- Floor of a soft-serve freezer. It carries the machinery and holds the freezer down on two frame rails.
- Datum: middle of the casing's lower front edge; x right, y to the rear.
- Casing: side walls 393 apart inside, front wall's inner face at y 1.5, rear at y 580.
- Rails: 40 wide, at y 8 and 518. M6 screws come up at x ±170, y 14 and 524.
- Compressor, 19 kg: four M6 from below, 120 square about (-100, 170).
- Motor, 12 kg, on M8 studs for belt tension: x 42.5 and 167.5, y 288 and 388.
- Condenser, 7.5 kg: M6 from below at (±110, 557).
- Four M20 cable glands at x -130, y 384 to 480, 32 apart. An M5 earth stud at (0, 380).
- Damp, with drips of mix. 120 a year.

Compressor and motor hang between rails 510 mm apart. If the casing's walls carried nothing, a 6 mm plate would sag about 0.6 mm (304 N at mid-span, 393 wide). At 3 mm it would sag eight times as much, and the belt would feel it.

The 6 mm also takes threads. The rail screws and the motor's studs go straight into tapped holes, M6 and M8, so nobody has to hold a nut inside a closed casing. Compressor and condenser have threads of their own, so they get 6.6 mm clearance holes. The glands get 20.5 mm.

The material is stainless 304, since mix and cleaner will reach it, and it welds to a stainless casing. The plate is 393 x 578.5 and fills the casing from wall to wall, which lets its edge be welded to the front and both sides. Laser cutting makes outline and plain holes; only tapping follows.

CAD program (build123d, mm):

```python
"""Freezer base."""

from dataclasses import dataclass
from types import SimpleNamespace as Sizes
from build123d import *

PITCH = {3: 0.5, 4: 0.7, 5: 0.8, 6: 1, 8: 1.25}
CLEAR = {3: 3.4, 4: 4.5, 5: 5.5, 6: 6.6, 8: 9}
SUNK = 0.1  # countersunk heads lie this far under the face
GLAND_HOLE = 20.5
STUD_HOLE = 5
SKIN = 1.5
FREEZER = Sizes(x=157, y=612, w=396, d=580, top=1420, base=6)
BELT_Y = 1062
BELT_W = 16
MOTOR = Sizes(x=262, h=80, feet=(125, 100), shoulder=50, shaft=40, jack=20)  # IEC 60072 frame 80: H, A x B, C, E; it stands on jack nuts
BELOW = (Align.CENTER, Align.CENTER, Align.MAX)


def square_of(w, h=None):
    return [(u * w / 2, v * (h or w) / 2) for u in (-1, 1) for v in (-1, 1)]


@dataclass
class Holes:
    """Like holes. kind: drilled, reamed or tapped; sink: a countersink's diameter; counter: a counterbore's diameter and depth."""
    places: list
    d: float
    depth: float
    kind: str = "drilled"
    blind: bool = False
    sink: float = 0
    counter: tuple = ()

    @property
    def drilled_depth(self):
        return self.depth + 3 * PITCH[self.d] * (self.kind == "tapped" and self.blind) if self.d in PITCH else self.depth

    def seats(self):
        """Where the screws' heads bear."""
        return [p * Pos(Z=-(self.counter[1] if self.counter else SUNK * bool(self.sink))) for p in self.places]

    def threads(self):
        return [{"male": False, "d": self.d, "pitch": PITCH[self.d], "from": p.position, "to": (p * Pos(Z=-self.depth)).position} for p in self.places]


def tapped(places, m, depth, blind=False):
    return Holes(places, m, depth, "tapped", blind)


def drill(*patterns):
    """Cuts hole patterns into the part that is being built."""
    for h in patterns:
        with Locations(*h.places):
            Cylinder(h.d / 2, h.depth, align=BELOW, mode=Mode.SUBTRACT)
            if h.drilled_depth > h.depth:
                Cylinder((h.d - PITCH[h.d]) / 2, h.drilled_depth, align=BELOW, mode=Mode.SUBTRACT)
            if h.sink:
                Cone(h.d / 2 - 0.2, h.sink / 2, (h.sink - h.d) / 2 + 0.2, align=BELOW, mode=Mode.SUBTRACT)
            if h.counter:
                Cylinder(h.counter[0] / 2, h.counter[1], align=BELOW, mode=Mode.SUBTRACT)


def make_plate(shape, t, *patterns):
    """A flat piece from its sketch."""
    with BuildPart() as part:
        extrude(shape, t, dir=(0, 0, 1))
        drill(*patterns)
    return part.part


def oblong(w, h, r=0, holes=(), at=(0, 0)):
    """A sketch of a rectangle; holes are (x, y, diameter)."""
    with BuildSketch() as sketch:
        with Locations(at):
            RectangleRounded(w, h, r) if r else Rectangle(w, h)
        for x, y, d in holes:
            with Locations((x, y)):
                Circle(d / 2, mode=Mode.SUBTRACT)
    return sketch.sketch


def holes_at(points, d):
    return [(x, y, d) for x, y in points]


def on_top(points, z):
    return [Pos(x, y, z) for x, y in points]


FREEZER_BOLTS = [(x, y) for x in (-170, 170) for y in (14, 524)]
PULLEY_W = BELT_W + 8
PULLEY_Z, MOTOR_NOSE = BELT_Y - FREEZER.y - PULLEY_W / 2, MOTOR.feet[1] / 2 + MOTOR.shoulder
MOTOR_AT, COMPRESSOR_AT, CONDENSER_AT = Vector(MOTOR.x - FREEZER.x, PULLEY_Z - MOTOR_NOSE, FREEZER.base + MOTOR.jack), (-100, 170), (0, 552)
MOTOR_FEET, COMPRESSOR_FEET, CONDENSER_FEET = square_of(*MOTOR.feet), square_of(120), [(-110, 5), (110, 5)]
BASE_THREADS = tapped(on_top(FREEZER_BOLTS, FREEZER.base), 6, FREEZER.base)
BASE_SCREWS = [(at[0] + x, at[1] + y) for at, feet in ((COMPRESSOR_AT, COMPRESSOR_FEET), (CONDENSER_AT, CONDENSER_FEET)) for x, y in feet]
MOTOR_BOLTS = [(MOTOR_AT.X + x, MOTOR_AT.Y + y) for x, y in MOTOR_FEET]
JACK_THREADS = tapped(on_top(MOTOR_BOLTS, FREEZER.base), 8, FREEZER.base)
BASE_CABLES = [(-130, 384 + 32 * k) for k in range(4)]
BASE_STUD = (0, 380)
BASE_STUD_HOLE = Holes(on_top([BASE_STUD], FREEZER.base), STUD_HOLE, FREEZER.base)

edge = oblong(FREEZER.w - 2 * SKIN, FREEZER.d - SKIN, 3, [*holes_at(BASE_SCREWS, CLEAR[6]), *holes_at(BASE_CABLES, GLAND_HOLE)], (0, (FREEZER.d + SKIN) / 2))

result = make_plate(edge, FREEZER.base, BASE_THREADS, JACK_THREADS, BASE_STUD_HOLE)
```
